The cable leaves our motor through a port in one side, near the rear. This part covers the port and holds the cable against a 50 N pull. Take x forward from the motor's rear face, y from the middle of the side, and height from the side's surface.

The port is 14 mm wide and runs from x = 3.5 to 17. Two M3 threads, 3.6 mm deep, stand at x = 11, y = ±12.5; their screws have 7 mm washers. From x = 17 forward the surface is flat; behind that it falls away by 1.2°, to a rear edge rounded by 1.5 mm. The jacket is 6.2 mm across and runs forward along the surface. A cable tie is drawn round it; its head, 5 mm high, lies beside the jacket, reaches 6.9 mm from the middle and ends at x = 18.

The part may stand out 15 mm. The motor's case can reach 110 °C, and IP40 applies. We need 30,000 a year.

The hood needs strength at 110 °C and several gripping shapes in one piece, so it is moulded in glass-filled nylon. It is open toward the motor, so the mould needs no slides.

The block is 24 mm long, 20 mm wide and 11 mm high, with 2.5 mm walls and a slope at the rear. Beside the screws, the room for the washers thins the side walls to 1.25 mm. Its sole follows the 1.2° fall of the surface, to close without a gap. At the rear, 1 mm of the wall lies on the surface, ahead of the rounded edge.

The cable passes under two arches, one in the front wall and one in a rib. Each is 5 mm high, so the screws squeeze the 6.2 mm jacket by about a fifth. The arches open to the jacket's full width at the foot, and 0.6 mm radii keep their edges from cutting it. The rib's rear face stands at x = 18, where the tie's head bears on it and stops a pull.

Two lugs, 1.8 mm thick, take the screws, with 7.6 mm of room for the washers.

The part in build123d (millimetres):

```python
"""Cable hood. Its screws draw two arches down on the cable's jacket, one in the front wall and one in a rib."""

import math
from build123d import *

SIDE = 86
CAP_L = 17
DRAFT = 1.2
HOOD_L, HOOD_W, HOOD_H, HOOD_WALL, HOOD_DRAFT = 24, 20, 11, 2.5, 1
HOOD_HEEL, HOOD_SLOPE_L = 5.5, 9
HOOD_SCREW_AT = 11
HOOD_SCREW_PITCH = 25
LUG_W, LUG_T, LUG_HOLE, HEAD_ROOM = 9, 1.8, 3.4, 7.6
ARCH, ARCH_LEAN, ARCH_R = 5, 12, 0.6  # squeezes the jacket by a fifth, and opens to its full width
RIB_AT, RIB_T, RIB_DRAFT = 18, 2, 0.5  # a second arch behind the front wall


def slope(degrees):
    return math.tan(math.radians(degrees))


def extrude_drafted(amount, angle, mode=Mode.ADD):
    """Extrudes the last sketch along z, narrowing by the angle. Its walls stay true planes and cones."""
    prisms = extrude(amount=amount, mode=Mode.PRIVATE).solids()
    start = prisms[0].faces().sort_by(Axis.Z)[0 if amount > 0 else -1].center()
    neutral = Plane(start, z_dir=(0, 0, amount))
    add([prism.draft(prism.faces().filter_by(Plane.XY, reverse=True), neutral, angle) for prism in prisms], mode=mode)


def hood_block(inset):
    """The hood's sloped block, or with an inset the room inside it. x runs forward from the motor's rear face, z points away from the motor."""
    rise = (HOOD_H - HOOD_HEEL) / HOOD_SLOPE_L
    heel = HOOD_HEEL - inset * math.hypot(1, rise)
    with BuildPart() as block:
        with BuildSketch(Plane.XY.offset(-1)), Locations((HOOD_L / 2, 0)):
            RectangleRounded(HOOD_L - 2 * inset, HOOD_W - 2 * inset, 1)
        extrude_drafted(1 + HOOD_H - inset, HOOD_DRAFT)
        split(bisect_by=Plane((0, 0, heel), z_dir=(-rise, 0, 1)), keep=Keep.BOTTOM)
        fillet(block.edges().filter_by(lambda edge: edge.bounding_box().min.Z > 0), 0.6)
    return block.part


def hood_outside():
    with BuildPart() as shell:
        add(hood_block(0))
        with BuildSketch(Plane.XY.offset(-1)), Locations((HOOD_SCREW_AT, 0)):
            SlotCenterToCenter(HOOD_SCREW_PITCH, LUG_W, rotation=90)
        extrude_drafted(1 + LUG_T, HOOD_DRAFT)
        with BuildSketch(Plane.XY.offset(LUG_T)), Locations((HOOD_SCREW_AT, 0)), GridLocations(0, HOOD_SCREW_PITCH, 1, 2):
            Circle(HEAD_ROOM / 2)
        extrude_drafted(HOOD_H, -HOOD_DRAFT, mode=Mode.SUBTRACT)
    return shell.part


def hood_sole():
    """All that lies under the hood, whose sole follows the 1.2° fall of the motor's side."""
    with BuildPart() as under:
        with BuildSketch(Plane.XZ):
            Polygon((CAP_L - SIDE, -SIDE * slope(DRAFT)), (CAP_L - SIDE, -SIDE), (SIDE, -SIDE), (SIDE, 0), (CAP_L, 0), align=None)
        extrude(amount=SIDE, both=True)
    return under.part


apex = ARCH / 2 * (1 + 1 / math.sin(math.radians(ARCH_LEAN)))
foot = (apex + 1) * slope(ARCH_LEAN)
with BuildPart() as room:
    add(hood_block(HOOD_WALL))
    with BuildSketch(Plane.XY.offset(-1)), Locations((RIB_AT + RIB_T / 2, 0)):
        Rectangle(RIB_T, HOOD_W)
    extrude_drafted(HOOD_H, -RIB_DRAFT, mode=Mode.SUBTRACT)
with BuildPart() as hood:
    add(hood_outside())
    add([room.part, hood_sole()], mode=Mode.SUBTRACT)
    with BuildSketch(Plane.YZ.offset(HOOD_L)) as arch:
        Polygon((-foot, -1), (foot, -1), (0, apex), align=None)
        fillet(arch.vertices().sort_by(Axis.Y)[-1], ARCH / 2)
    extrude(amount=CAP_L - HOOD_L, mode=Mode.SUBTRACT)
    fillet(hood.edges(Select.NEW).filter_by(lambda edge: edge.center().Z > 0.1), ARCH_R)
    with Locations((HOOD_SCREW_AT, 0)), GridLocations(0, HOOD_SCREW_PITCH, 1, 2):
        Hole(LUG_HOLE / 2)

result = hood.part
```
